Each rod end of a fast delta robot runs on a polished 16 mm steel ball, and the liner is the bearing between the ball and the rod's metal socket. From the ball's centre, the socket's 19 mm bore reaches from 2 mm on the stud's side to 4.5 mm on the far side, where a lip with a 14.5 mm opening closes it. A spring pulls the socket towards the stud with 70 N. The joint carries up to 260 N along the rod and leans up to 43°, but in a crash the ball must come out along the rod, below 700 N, and never sideways. It is rinsed, and no grease is allowed near food. 960 are needed a year.

It must run dry against polished steel, so I take a food-grade, PTFE-filled acetal with a friction of at most 0.15, turned from rod with its spherical seat.

The release force comes from where the seat ends. It stops 20° short of the ball's equator, so the ball has to climb a face 20° from upright against the spring. A seat that ended 7° short would hold 70 / tan 7° = 570 N without friction, over twice the working load, but it couldn't let go: dry acetal on steel has a friction of about 0.2, and above tan 7° = 0.12 the ball wedges, so that neither 700 N nor any greater force along the rod frees it without damage.

At 20° a pull of 70 N holds only 70 / tan 20° = 192 N, so the socket must be pressed on the ball with 100 N, square to the rod, at every lean. With the filled acetal's friction of at most 0.15 (8.5°), the joint then holds 100 / tan 20° = 275 N without friction, and lets go at 120 / tan (20° - 8.5°) = 590 N, if the climb of nearly 5 mm raises the pull to no more than 120 N. Plain acetal would ask 120 / tan (20° - 11.3°) = 780 N. So much hangs on friction that release must be tested. A stronger spring in the present place won't do. It runs across to the twin rod, and at 43° of lean one of 100 N is stretched to 140 N, but pulls so far aslant that only 77 N press the socket on the ball. That holds 77 / tan 20° = 212 N, less than the 260 N needed, and the rod could come off at work. So I ask the spring's designer to give each socket a spring of its own, of 100 N, which leans with it, yields the 10 mm that the ball needs to come right out, and leaves its way out free. Until that spring is there, this liner mustn't be fitted, or a rod could come off at work.

A slot 16.2 mm wide is milled into the stud's side, along the rod. Once the ball has climbed the seat it leaves through this slot, while the upright cheeks beside it stop the socket from being thrown off sideways. Open ends would bare the socket's metal bore, only 1.5 mm from the ball, and the ball would catch on its edge. So each end is a ramp of acetal, which runs on from the seat at 20° from upright and ends 9.3 mm from the liner's axis at the stud's side, where 0.2 mm of acetal still covers the metal.

The outside is 19.08 mm, a press fit of 0.08 in the bore, with a chamfer to start it. The seat's radius is 0.07 mm larger than the ball's, because pressing in closes most of that play; what is left must be checked on the first parts.

CAD program (build123d, mm):

```python
"""Socket liner. From the ball's centre; z points away from the stud, x along the rod. An overloaded ball rides up the seat and out along the slot,
whose cheeks keep the socket from being flung off sideways. The press tool's tongue sets the slot in line."""

import math
from build123d import *

BALL_D = 16
BALL_OFFSET = 2
SOCKET_W = 8
SOCKET_LIP = 1.5
LINER_D, LINER_PRESS, BALL_PLAY = 19, 0.08, 0.07  # the liner in each socket; pressing it in closes the play to about 0.03
SEAT_SHORT, LINER_SLOT = 20, 16.2  # degrees that the seat ends short of the ball's equator: pressed on with 100 N, a rod holds 275 N without friction, where peak torque asks 260, and with a friction of 0.15 it comes off at 590 N in a crash
LEAD_IN = 0.5
HIGH = (Align.CENTER, Align.CENTER, Align.MAX)
CUT = Mode.SUBTRACT


def polar(radius, angle, z=0):
    return Vector(radius * math.cos(math.radians(angle)), radius * math.sin(math.radians(angle)), z)


def rims(part, *circles):
    """The round edges about z that are given as (diameter, z)."""
    round_edges = part.edges().filter_by(GeomType.CIRCLE)
    return [e for e in round_edges for d, z in circles if abs(2 * e.radius - d) < 1e-3 and (e.arc_center - Vector(0, 0, z)).length < 1e-3]


start, end, ball = BALL_OFFSET - SOCKET_W / 2, BALL_OFFSET + SOCKET_W / 2 - SOCKET_LIP, BALL_D / 2 + BALL_PLAY
rim, outside, lip = polar(ball, SEAT_SHORT), (LINER_D + LINER_PRESS) / 2, (math.sqrt(ball**2 - end**2), end)
ramp = rim.X + (rim.Y - start) * math.tan(math.radians(SEAT_SHORT))  # the slot's ends run on from the seat, and reach this radius at the stud's side
with BuildPart() as liner:
    with Locations((0, 0, rim.Y)):  # the cheeks, upright on both sides of the slot
        Cylinder(outside, rim.Y - start, align=HIGH)
        Box(2 * LINER_D, LINER_SLOT, SOCKET_W, align=HIGH, mode=CUT)
    with BuildSketch(Plane.XZ):
        with BuildLine():
            Polyline(rim, (ramp, start), (outside, start), (outside, end), lip)
            RadiusArc(lip, rim, ball)
        make_face()
    revolve(axis=Axis.Z)
    chamfer(rims(liner, (2 * outside, end)), LEAD_IN)

result = liner.part
```
